Infrared sensors in a floor robot's belly look down for stairs. Each needs a clear cover that also holds it. Datum: centre of the cover's opening; z from the floor, mm.

- Opening in the body: 24 × 7.5, corners 1.5, walls narrowing slightly downward. Its upper edge is at z 26, and the part goes in from above.
- Beside it, a post with a 1.75 pilot hole, top at z 26, 16.5 from the centre along the opening.
- Sensor: 20 × 4.6 and 5.1 high, with lamp and receiver, each 3 across and 2.5 long, below it at ±6. It is glued in, and its top should end at z 26.
- The outer face must stay above z 16, so that sills pass.
- It must pass infrared and keep out dust and splashes.
- Three per robot, 600,000 a year.

Dust on the sensor would look like a missing floor, so the cover is a closed cup rather than a flat pane with a joint. Polycarbonate passes infrared, even tinted dark, and does not crack under grit thrown up by the brushes. It is soft, though, and such grit will scratch the face and slowly dull it. It is moulded in a polished tool.

The cup is 23.8 × 7.3 outside and fills the opening with 0.1 to spare on each side. Its outer face lies at z 17. The floor is 1.4 thick, so lamp and receiver stand on it at z 18.4, and the sensor's top comes to z 26 as asked. The room inside, 21.2 × 4.9 at the top, guides the sensor while the glue sets.

A flange 1.4 thick rests on the body at both ends of the opening. It runs out into one ear with a 2.4 hole, so a single screw holds the cup down. The gate is on the ear, away from the optical face. A shallow groove crosses the middle of that face.

CAD program (OpenSCAD, mm):

```openscad
/* Drop window. */

$fn = 96;
eps = 0.01;

DRAFT = 0.6;  // degrees, on the cup's walls, inside and out
CLEAR = 2.4;
DROP_SIZE = [24, 7.5];
DROP_Z = [17, 26];
DROP_EAR = 16.5;

FLANGE = 1.4;  // thickness of the flange and ear
FLOOR = 1.4;


module corners(length, width, r) {
    for (x = [-1, 1], y = [-1, 1])
        translate([x * (length / 2 - r), y * (width / 2 - r)])
            children();
}

module patch(length, width, r) {
    hull()
        corners(length, width, r)
            circle(r);
}

module slot(a, b, width) {
    hull()
        for (p = [a, b])
            translate(p)
                circle(d = width);
}

// The rounded patch at z0, drawn down to z1 and narrowing on the way.
module prism(length, width, r, z0, z1) {
    hull()
        corners(length, width, r)
            translate([0, 0, z1])
                cylinder(h = z0 - z1 + eps,
                         r1 = r - (z0 - z1) * tan(DRAFT),
                         r2 = r + eps * tan(DRAFT));
}

// The room inside a housing: a prism with its floor edge rounded, open at z0.
module cupped(length, width, r, z0, z1, ease) {
    steps = 24;
    // centre of the rounding, tangent to the floor and the drafted wall
    cx = r - (z0 - z1 - ease) * tan(DRAFT) - ease / cos(DRAFT);
    cz = z1 + ease;
    rounding = [
        for (i = [0 : steps])
            let (a = -90 + i * (90 - DRAFT) / steps)
                [cx + ease * cos(a), cz + ease * sin(a)]
    ];
    hull()
        corners(length, width, r)
            rotate_extrude()
                polygon(concat(
                    [[0, z1]],
                    rounding,
                    [[r + eps * tan(DRAFT), z0 + eps], [0, z0 + eps]]
                ));
}


difference() {
    union() {
        prism(DROP_SIZE[0] - 0.2, DROP_SIZE[1] - 0.2, 1.4, DROP_Z[1], DROP_Z[0]);

        // flange and ear
        translate([0, 0, DROP_Z[1]])
            linear_extrude(FLANGE) {
                patch(DROP_SIZE[0] + 2.6, DROP_SIZE[1], 1.4);
                slot([0, 0], [DROP_EAR, 0], 5.4);
            }
    }

    cupped(DROP_SIZE[0] - 2.8, DROP_SIZE[1] - 2.6, 0.7,
           DROP_Z[1] + FLANGE, DROP_Z[0] + FLOOR, 0.55);

    // screw hole in the ear
    translate([DROP_EAR, 0, DROP_Z[1] - eps])
        cylinder(h = 2, d = CLEAR);

    // groove across the underside
    translate([-0.5, -DROP_SIZE[1] / 2, DROP_Z[0] - eps])
        cube([1, DROP_SIZE[1], 0.3 + eps]);
}
```
